Inside a sealed wheel drive, the front end of the motor's rotor needs a bearing support. Take the floor of the gear housing's rear recess as zero, with z toward the gear. The housing has a 48 mm bore there (with a 0.5 mm chamfer at its mouth), which the gear's fixed ring occupies from z 10 on, and four M3 threads on a 63 mm circle. The bearing is 12 × 24 × 6 mm, at z 1 to 7. The gear's wave generator, 42 mm across with a 15 mm hub, sits on the same shaft. It enters the bore together with this part and meets the gear's thin flexible cup 6.5 mm before it is home. Assume 100 N of thrust toward the gear. Behind zero there is room for 82 mm in diameter and 6 mm in depth. Eight are made a year.

The danger is at assembly: a wave generator that enters crooked damages the cup. So I give the shield a pilot 9.5 mm long. Its own chamfer and the bore's take 0.5 mm each, so 8.5 mm of it guide, and it is centred in the 48 mm bore 2 mm before the generator reaches the cup.

The pilot measures 47.99 mm, and the bearing seat is held within 0.02 mm of it. Since the gear's ring sits in the same bore, rotor and gear share one axis. I turn the part from 6061-T6, with both seats finished together.

Thrust toward the gear presses the bearing on a lip of 21 mm bore. The lip offers 106 mm², so 100 N makes about 1 MPa. From there the load passes through the 70 mm flange, 3 mm thick, into the housing's face, and the four M3 screws only hold the shield in place. The 21 mm opening clears the generator's hub by 3 mm all round.

The part in build123d (millimetres):

```python
"""End shield. Carries the rotor's front bearing. Its pilot is in the gear housing before the wave generator meets the flexspline.
The floor of the housing's recess, zero in the brief, is at z = 63 here; z runs toward the gear in both."""

import math
from build123d import *

EDGE = 0.5
REGISTER, SLIP = 0.01, 0.02  # play of what centres the strain wave set, and of a bearing that slides or is bonded
FRONT_BEARING, FRONT_BEARING_Z = (12, 24, 6), 64  # 6901-2RS, which keeps the gear's grease from motor and brake
SHIELD_D = 70
SHIELD_T = 3
SHIELD_PCD = 63
SHIELD_SCREWS = 4
SHIELD_BORE = 21
SPLINE_Z = 75.5
SPLINE_PILOT = 48
CLEAR = {3: 3.4, 4: 4.5, 5: 5.5, 6: 6.6, 8: 9}


def sin(a):
    return math.sin(math.radians(a))


def cos(a):
    return math.cos(math.radians(a))


def polar(r, a, across=0):
    return (r * cos(a) - across * sin(a), r * sin(a) + across * cos(a))


def bolt_circle(pcd, count, first=0):
    return [polar(pcd / 2, first + 360 * k / count) for k in range(count)]


def chamfered(profile):
    """Corners (diameter, z) or (diameter, z, chamfer) of a turned outline, as points (radius, z)."""
    points = [Vector(p[0] / 2, p[1]) for p in profile]
    out = []
    for k, (p, corner) in enumerate(zip(points, profile)):
        ends = [p + (points[(k + i) % len(points)] - p).normalized() * corner[2] for i in (-1, 1)] if len(corner) > 2 else [p]
        out += [(q.X, q.Y) for q in ends]
    return out


def half_section(profile):
    return Face(Wire.make_polygon([(r, 0, z) for r, z in chamfered(profile)]))


def discs(points, d, plane=Plane.XY):
    return [plane * Pos(*p) * Face(Wire.make_circle(d / 2)) for p in points]


FRONT_BEARING_END = FRONT_BEARING_Z + FRONT_BEARING[2]
SHIELD_HOLES, SHIELD_Z, SHIELD_END_Z = bolt_circle(SHIELD_PCD, SHIELD_SCREWS, 45), FRONT_BEARING_Z - 1, SPLINE_Z - 3
END_SHIELD = [(FRONT_BEARING[1] + SLIP, SHIELD_Z - SHIELD_T, EDGE), (SHIELD_D, SHIELD_Z - SHIELD_T, EDGE), (SHIELD_D, SHIELD_Z), (SPLINE_PILOT - REGISTER, SHIELD_Z),
              (SPLINE_PILOT - REGISTER, SHIELD_END_Z, EDGE), (SHIELD_BORE, SHIELD_END_Z), (SHIELD_BORE, FRONT_BEARING_END), (FRONT_BEARING[1] + SLIP, FRONT_BEARING_END)]

with BuildPart() as shield:
    revolve(half_section(END_SHIELD), Axis.Z)
    extrude(discs(SHIELD_HOLES, CLEAR[3]), SHIELD_Z, mode=Mode.SUBTRACT)

result = shield.part
```
